A rubber skirt hangs round each scrubbing disc of a floor-cleaning robot and keeps the spray in. This part holds the skirt against its steel rim.
- Datum: disc axis, heights from the floor, angles from the middle of the skirt.
- The skirt's outer face has radius 135. It runs from 4 to 55 high and ends at ±155°.
- M4 screws come through rim and skirt at ±28°, ±84° and ±140°, 44 high. Their heads are 7.6 across.
- The rubber must stay flat between screws and be replaceable.
- Constantly wet with detergent.
- 400 a year.

The screws stand 56° apart, which is 132 mm along the rubber. With heads alone the skirt would gape between them, so a continuous strip spreads the clamp.

I cut it flat from 1 mm stainless 304, holes included, and roll it to an inner radius of 135 mm. At 1 mm it rolls easily and still bridges the screws, and it needs no coating in detergent. It is 16 mm wide, from 36 to 52 high, which leaves 5.75 mm of metal above and below each 4.5 mm hole and most of the skirt free to flex.

The strip covers 300°. That carries it 10°, or 24 mm, past the last screws and stops it 5° short of the rubber's ends, so no steel edge sticks out.

The model, in build123d:

```python
"""Splash band."""

from build123d import *

RIM_R = 131
RIM_SWEEP = 316
SKIRT_ANGLES = (-140, -84, -28, 28, 84, 140)
SKIRT_SCREW_Z = 44
CUT = Mode.SUBTRACT
AFT = (0, 1, 0)


def rod(at, way, d, length):
    return Solid.make_cylinder(d / 2, length, Plane(at, z_dir=way))


radius = RIM_R + 4
t = 1
low = SKIRT_SCREW_Z - 8
high = SKIRT_SCREW_Z + 8
sweep = RIM_SWEEP - 16
angles = SKIRT_ANGLES
z = SKIRT_SCREW_Z
d = 4.5

with BuildPart() as strip:
    with BuildSketch(Plane.YZ.rotated((0, 0, -sweep / 2))):
        with Locations((radius, low)):
            Rectangle(t, high - low, align=Align.MIN)
    revolve(axis=Axis.Z, revolution_arc=sweep)
    add([Rot(0, 0, angle) * rod((0, radius - 1, z), AFT, d, t + 2) for angle in angles], mode=CUT)

result = strip.part
```
